A 4 A breaker senses overload with a bimetal strip, 5 x 1 mm, that makes too little heat by itself. Design a heater in series with it: about 1.7 W at 5.8 A and 0.8 W at 4 A, spread along the strip and not at one spot. It will stand at about 140 °C at 4 A.

Origin in the middle of the strip's section, at the lower end of its insulating sleeve; x across the strip, y out of its front, z up (mm).

- Sleeve: 5.4 x 1.4 outside, z 0 to 8.9. The strip is bare above it, and the heater's upper end connects there.
- Flexible braid to the lower end: x 4.3, y 1.45, z 3.1.
- Case wall: x −4.7. A metal carrier behind leaves at least 2.4 from the strip's middle above z 2.4, and less below.

The strip's tip moves 2 mm, and the heater must not hold it back. Quantity: 2,000,000 a year.

1.7 W at 5.8 A asks for 1.7 / 5.8² = 0.05 Ω. About 59 mm of 1.3 mm nichrome wire gives that: 1.1 × 0.059 / 1.33 = 0.049 Ω.

The wire is wound flat round the sleeve in three turns on a wire former. With 1 mm wire, 35 mm would reach the same resistance, which makes fewer than two turns and heats less of the strip.

The turns pass the sleeve's broad faces at 0.1 mm, so the heat has a short way into the strip. Their pitch of 2.1 mm leaves 0.8 mm between bare turns. At the side they come within 0.35 mm of the case wall.

The last turn runs on by 6°, which brings the upper end down onto the strip's bare front for welding. The lower end runs straight out to the braid. The heater therefore hangs on the strip and moves with it, with only the flexible braid at its other end.

The part in CadQuery (millimetres):

```python
"""Heater. Wire of 0.05 ohm round the sleeve; its upper end is bent in and welded to the strip, its lower end to the braid.
The origin is in the middle of the strip's section, level with the heater's lower end: 3.1 above the sleeve's lower end."""

from math import cos, radians, sin
import cadquery as cq


def polar(length, angle):
    return cq.Vector(length * cos(radians(angle)), length * sin(radians(angle)), 0)


BIMETAL_T = 1
HEATER_WIRE = 1.3
HEATER_R = 1.45
HEATER_RUN = 4.5
HEATER_TAIL = 4.3
HEATER_PITCH = 2.1
HEATER_BENDS = 6
HEATER_DIP = 6
HEATER_END = (HEATER_R * cos(radians(HEATER_DIP)) - (HEATER_WIRE + BIMETAL_T) / 2) / sin(radians(HEATER_DIP))


def coils(radius, pitch, start, angle, centre=cq.Vector(0, 0, 0)):
    """Right-handed turns about z from the bearing start, as tangent arcs that are level at both ends. Gives the arcs and the two ends."""
    steps = 2 * round(angle / 90)
    rises = [0, 0.75, *range(2, steps - 1), steps - 0.75, steps]  # eased into the pitch and out of it
    points = [
        centre + polar(radius, start + angle * k / steps) + cq.Vector(0, 0, pitch * angle / 360 * rise / steps)
        for k, rise in enumerate(rises)
    ]
    way = polar(1, start + 90)
    arcs = []
    for a, b in zip(points, points[1:]):
        arcs.append(cq.Edge.makeTangentArc(a, way, b))
        way = arcs[-1].tangentAt(1)
    return arcs, points[0], points[-1]


edges = []
end = cq.Vector(HEATER_TAIL, HEATER_R, 0)
for k in range(HEATER_BENDS):
    centre = cq.Vector((-1) ** (k + 1) * HEATER_RUN / 2, 0, k * HEATER_PITCH / 2)
    arcs, start, last = coils(HEATER_R, HEATER_PITCH, 90 + 180 * k, 180 + HEATER_DIP * (k == HEATER_BENDS - 1), centre)
    edges += [cq.Edge.makeLine(end, start), *arcs]
    end = last
edges.append(cq.Edge.makeLine(end, end + polar(HEATER_END, 180 + HEATER_DIP)))
path = cq.Wire.assembleEdges(edges)

heater = (
    cq.Workplane("ZY", origin=(HEATER_TAIL, HEATER_R, 0))
    .circle(HEATER_WIRE / 2)
    .sweep(path, transition="transformed")
)

result = heater
```
